- An upright wall that props the deck under an oven's chamber and parts the pump bay, on its left, from the electrics.
- Datum, mm: x right from the cabinet's centre, y back from its front, z from the floor.
- Base floor: z 80, with a rim to z 95 at front and rear. Cross bars on it: y 66.5 to 131.5, up to z 92; y 567.5 to 632.5, up to z 100.
- Deck underside: z 814.5. Load from it: 1.2 kN.
- Left face, x 95: strap screws at y 77, z 150, 500; latch screws at y 80.5, z 580.5, 609.5, pulled with 20 N. The pump slides along it.
- Right face: electrics ledge, y 415 to 655, top at z 138.
- Front: panels to y 54; above z 620 a bulkhead to y 60. Rear: cover at y 667.5.
- Earth studs (y, z): 600, 480; 130, 300; 115, 645; 140, 730.
- Yearly need: 300.

The deck needs a prop between its side walls, and a folded sheet gives one in the thickness of a screen. I use 1.5 mm DC01, laser cut, folded, and powder coated after welding.

Flanges 22 mm wide at top and bottom are welded flat to deck and base. They hold the sheet's ends square, so it buckles near 4π² x 206,000 x 1.5² / (12 x 734²) = 2.8 MPa. The load puts at most 1,200 / (429 x 1.5) = 1.9 MPa in it, at the foot. Both flanges turn right, so the pump's side stays smooth.

The bottom flange runs from y 135 to 564, 3.5 mm clear of each cross bar. Beyond it the sheet is notched to pass 0.5 mm over the rim in front and the taller bar behind. The front edge stands at y 55 and steps back to 60.5 behind the bulkhead.

Strap and latch screw into pilot holes. Four 4 mm holes take pressed-in earth studs.

The part in OpenSCAD (millimetres):

```openscad
// Partition.

$fn = 96;

HALF = 335;
DEPTH = 669;
T = 1.5;  // panels
PLATE = 3;  // base
DECK_T = 4;  // deck
BACK = DEPTH - T;
FLANGE = 22;
PILOT = 3.3;
SMALL_PILOT = 2.7;
BASE_Z = 77;
BASE_RIM = 18;
WAIST = 820;
DECK_Z = WAIST - T;
SIDE_Y = 60;
BAY_X = 92;
BAY_DEPTH = 54;
CATCH_HOLES = [[26.5, -14.5], [26.5, 14.5]];
STRAP_Y = 77;
WALL_X = BAY_X + 2 * T;  // the wall's left face: a front panel's edge and its strap fit between BAY_X and it
CASTOR_Y = [99, 600];
BEARER_T = [12, 20];
STRIP_Z = 730;
BULKHEAD_Z = [-110, 84];
CATCH_Z = 595;

// Places on the partition, as [y, z]
BOND_STUDS = [[600, 480], [130, 300], [115, 645], [140, 730]];
SCREWS = [for (z = [150, 500]) [STRAP_Y, z]];
CATCH_SCREWS = [for (at = CATCH_HOLES) [BAY_DEPTH + at[0], CATCH_Z - at[1]]];

// A box from its [min, max] along each axis
module block(x, y, z) {
    translate([x[0], y[0], z[0]])
        cube([x[1] - x[0], y[1] - y[0], z[1] - z[0]]);
}

// Holes under fasteners, through the web
module holes(places, d) {
    for (p = places)
        translate([WALL_X, p[0], p[1]])
            rotate([0, 90, 0])
                cylinder(d = d, h = 30, center = true);
}

// Section of a sheet with a flange at both ends; the inside radius is T
module channel(leg, height) {
    intersection() {
        square([leg, height]);
        difference() {
            offset(r = 2 * T) offset(delta = -2 * T)
                square([2 * leg, height]);
            offset(r = T) offset(delta = -T)
                translate([T, T])
                    square([2 * leg, height - 2 * T]);
        }
    }
}

module folded(x, y, z) {
    translate([x[0], y[1], z[0]])
        rotate([90, 0, 0])
            linear_extrude(y[1] - y[0])
                channel(x[1] - x[0], z[1] - z[0]);
}

foot = [CASTOR_Y[0] + 36, CASTOR_Y[1] - 36];

difference() {
    folded([WALL_X, WALL_X + FLANGE], [BAY_DEPTH + 1, BACK - 0.5], [BASE_Z + PLATE, DECK_Z - DECK_T]);

    // the lower corners clear the base rim and the bearer
    block([-HALF, HALF], [0, foot[0]], [0, BASE_Z + BASE_RIM + 0.5]);
    block([-HALF, HALF], [foot[1], DEPTH], [0, BASE_Z + PLATE + BEARER_T[1] + 0.5]);

    // the upper front corner clears the bulkhead
    block([-HALF, HALF], [0, SIDE_Y + 0.5], [STRIP_Z + BULKHEAD_Z[0] - 1, WAIST]);

    holes(BOND_STUDS, 4);
    holes(SCREWS, PILOT);
    holes(CATCH_SCREWS, SMALL_PILOT);
}
```
